At a robot's elbow, a motor and a strain-wave reducer sit on opposite sides of one round part, which is bolted into the outer arm. Heights are from the reducer's mounting face, positive towards its output.

- Reducer: 90 mm outside, twelve M3 screws on an 84 mm circle. Its diaphragm, inside 71 mm, must stand free; a 73 × 2 mm O-ring seals under the clamped rim outside it.
- Motor face at −15: 60 mm square, 50 mm pilot, four M5 on a 70 mm circle, 53 × 1.5 mm O-ring.
- The 48.8 mm wave generator stays on the motor's shaft and must come out with it.
- Arm: a seat at +3 in a 114 mm recess, six M5 on a 102 mm circle. The reducer's body also fits a 90 mm bore there.
- Loads: 73 N m peak torque; about 180 N m tilting, with the tool low and the elbow at full speed.
- Grease must not leak.
- Yearly need: 600.

Everything that matters is concentric, so this is a turned piece of 6061, with its bolt circles drilled and one groove milled.

The 50 mm motor pilot runs right through. The 48.8 mm wave generator passes it, and the motor can be changed while the reducer stays bolted. On the other side a 90 mm seat, 3 mm deep, takes the reducer. The reducer's body reaches on into the arm's own bore and lines the flange up, so the 112 mm rim can sit loose in its 114 mm recess.

A recess 77 mm across and 1.56 mm deep frees the diaphragm and squeezes the 2 mm O-ring to 78 %. The motor's O-ring lies in a face groove 1.17 mm deep, the same share of its cord.

The motor's four threads are blind, with about 1 mm of metal left over the drill points, because grease lies behind them. The arm's screws pass 15 mm of flange; a 92 mm pad carries the motor 3 mm above their heads' seat.

The model, in build123d:

```python
"""J2 motor flange."""

import math
from typing import NamedTuple
from build123d import *

UP = (0, 0, 1)
DOWN = (0, 0, -1)
PITCH = {3: 0.5, 4: 0.7, 5: 0.8, 6: 1, 8: 1.25, 10: 1.5, 12: 1.75, 14: 1, 16: 1.5, 22: 1.5, 36: 1.5}
CLEAR = {3: 3.4, 4: 4.5, 5: 5.5, 6: 6.6, 8: 9, 10: 11}
COUNTERSINK = 6.72  # ISO 10642 M3


class Holes(NamedTuple):
    """Like holes: (x, y, z) of each mouth, the way in, diameter and depth."""
    mouths: list
    way: tuple
    d: float
    depth: float
    kind: str = "drilled"  # all go through, but "tapped blind" and "bored blind"; also "tapped", "reamed" and "countersunk"
    head: tuple = ()  # diameter and depth of a counterbore


class Round(NamedTuple):
    """A round piece along z: where it starts, and (diameter, z of its end) for each step outside and inside."""
    start: float
    outside: list
    inside: list = []
    edge: float = 0.5  # lead-in chamfer on every edge


class Reducer(NamedTuple):
    """A hat-type strain-wave reducer; z runs from the flexspline's flange to the output face."""
    ratio: int
    d: float
    ring_circle: float
    screw: int
    flange: float
    ring_top: float
    height: float
    spline_d: float
    spline_circle: float
    cup_d: float
    floor: float  # of the motor flange that it stands on
    cup_seal: float  # bores of its two O-rings
    spline_seal: float
    access: float  # opening in the inner arm, through which the screws reach the reducer's output; not used here


class Motor(NamedTuple):
    """An AC servo motor; z = 0 is its mounting face, and the shaft points to +z."""
    side: float
    length: float
    flange: float
    pilot: float
    circle: float
    shaft_d: float
    shaft_length: float
    key_length: float
    lead: tuple  # the way that its leads leave the plugs
    brake: float = 0


def circle(d, count, z, start=0):
    return [(d / 2 * math.cos(a), d / 2 * math.sin(a), z) for a in (math.radians(start + 360 * k / count) for k in range(count))]


REDUCER_20 = Reducer(50, 90, 84, 3, 3, 19, 33.5, 70, 62, 49, 15, 73, 51, 78)
RING_SCREWS = 12
CUP_CORD = 2
MOTOR_CORD = 1.5
SQUEEZED = 0.78
J2_MOTOR = Motor(60, 105, 6.5, 50, 70, 14, 30, 13, DOWN)
FLANGE_D, FLANGE_CIRCLE, FLANGE_RECESS, FLANGE_PAD = 112, 102, 3, (92, 3)
MOTOR_SEAL_OVER, MOTOR_GROOVE_W, PILOT_LEAD_IN = 3, 2, 0.3  # the motor's O-ring lies in a face groove, its bore this much over the pilot


def flange_bore(gear, motor, top):
    """The motor's pilot, which runs right through so that the motor comes out with its wave generator, and the reducer's seat.
    The recess in that seat frees the flexspline's diaphragm, and holds an O-ring under its clamped rim."""
    return [(motor.pilot, -SQUEEZED * CUP_CORD), (gear.cup_seal + 2 * CUP_CORD, 0), (gear.d, top)]


def motor_seal_circle(motor):
    return motor.pilot + MOTOR_SEAL_OVER + MOTOR_CORD


J2_FLANGE = Round(-REDUCER_20.floor, [(FLANGE_PAD[0], FLANGE_PAD[1] - REDUCER_20.floor), (FLANGE_D, FLANGE_RECESS)], flange_bore(REDUCER_20, J2_MOTOR, FLANGE_RECESS), PILOT_LEAD_IN)
J2_FLANGE_HOLES = Holes(circle(FLANGE_CIRCLE, 6, J2_FLANGE.outside[0][1], 30), UP, CLEAR[5], FLANGE_RECESS - J2_FLANGE.outside[0][1])


def ring_taps(gear):
    return Holes(circle(gear.ring_circle, RING_SCREWS, -gear.floor), UP, gear.screw, gear.floor, "tapped")


def motor_taps(gear, motor):
    """Blind, since the grease lies behind them."""
    return Holes(circle(motor.circle, 4, -gear.floor, 45), UP, 5, 9.5, "tapped blind")


def slab(sketch, z0, z1, mode=Mode.ADD, taper=0):
    extrude(Pos(0, 0, z0) * sketch, abs(z1 - z0), dir=UP if z1 > z0 else DOWN, taper=taper, mode=mode)


def annulus(bore, d):
    with BuildSketch() as sketch:
        Circle(d / 2)
        Circle(bore / 2, mode=Mode.SUBTRACT)
    return sketch.sketch


def polygon(points, plane=Plane.XY):
    """A face through (x, y) or (x, y, radius of that corner)."""
    with BuildSketch(plane) as sketch:
        Polygon(*[p[:2] for p in points], align=None)
        for p in points:
            if len(p) > 2:
                fillet(sketch.vertices().sort_by_distance((*p[:2], 0))[0], p[2])
    return sketch.sketch


def hole_section(holes):
    """(r, depth) round half of one hole."""
    r, depth = holes.d / 2, holes.depth
    if holes.kind == "tapped blind":
        core, end = r - PITCH[holes.d] / 2, depth + 2 * PITCH[holes.d]
        return [(0, 0), (r, 0), (r, depth), (core, depth), (core, end), (0, end + 0.6 * core)]
    if holes.kind == "countersunk":
        return [(0, 0), (COUNTERSINK / 2, 0), (r, COUNTERSINK / 2 - r), (r, depth), (0, depth)]
    if holes.head:
        return [(0, -0.5), (holes.head[0] / 2, -0.5), (holes.head[0] / 2, holes.head[1]), (r, holes.head[1]), (r, depth), (0, depth)]
    return [(0, 0), (r, 0), (r, depth), (0, depth)]


def drill(*patterns):
    for holes in patterns:
        with BuildPart(mode=Mode.PRIVATE) as tool:
            revolve(polygon(hole_section(holes), Plane.XZ), Axis.Z)
        add([Plane(p, z_dir=holes.way).location * tool.part for p in holes.mouths], mode=Mode.SUBTRACT)


def contour(piece, inside=False):
    """(r, z) along one side of a round piece, upward, with its chamfers; a third number is the radius of a blend that ends there."""
    rows, sign, points, z = piece.inside if inside else piece.outside, -1 if inside else 1, [], piece.start
    for k, (d, top, *blend) in enumerate(rows):
        low = sign * (d - rows[k - 1][0]) / 2 if k else math.inf
        high = sign * (d - rows[k + 1][0]) / 2 if k + 1 < len(rows) else math.inf if top == piece.outside[-1][1] else -1
        c0, c1 = (min(piece.edge, 0.6 * step) if step > 0.1 else 0 for step in (low, high))
        points += [(d / 2 - sign * c0, z), (d / 2, z + c0)] if c0 else [(d / 2, z)]
        points += [(d / 2, top - blend[0]), (d / 2 + blend[0], top, blend[0])] if blend else [(d / 2, top - c1), (d / 2 - sign * c1, top)] if c1 else [(d / 2, top)]
        z = top
    return points


def turn(piece, mode=Mode.ADD):
    outside, inside, top = contour(piece), contour(piece, True), piece.outside[-1][1]
    floor = inside[-1][1] if inside else piece.start
    points = outside + ([(0, top), (0, floor)] if floor < top else []) + inside[::-1]
    with BuildSketch(Plane.XZ) as section:
        with BuildLine():
            for a, b in zip(points, points[1:] + points[:1]):
                RadiusArc(a[:2], b[:2], b[2]) if len(b) > 2 else Line(a[:2], b[:2])
        make_face()
    revolve(section.sketch, Axis.Z, mode=mode)


def round_piece(piece, *patterns):
    with BuildPart() as part:
        turn(piece)
        drill(*patterns)
    return part.part


def cut_motor_groove(gear, motor):
    middle = motor_seal_circle(motor)
    slab(annulus(middle - MOTOR_GROOVE_W, middle + MOTOR_GROOVE_W), -gear.floor, SQUEEZED * MOTOR_CORD - gear.floor, Mode.SUBTRACT)


with BuildPart() as part:
    add(round_piece(J2_FLANGE, J2_FLANGE_HOLES, ring_taps(REDUCER_20), motor_taps(REDUCER_20, J2_MOTOR)))
    cut_motor_groove(REDUCER_20, J2_MOTOR)

result = part.part
```
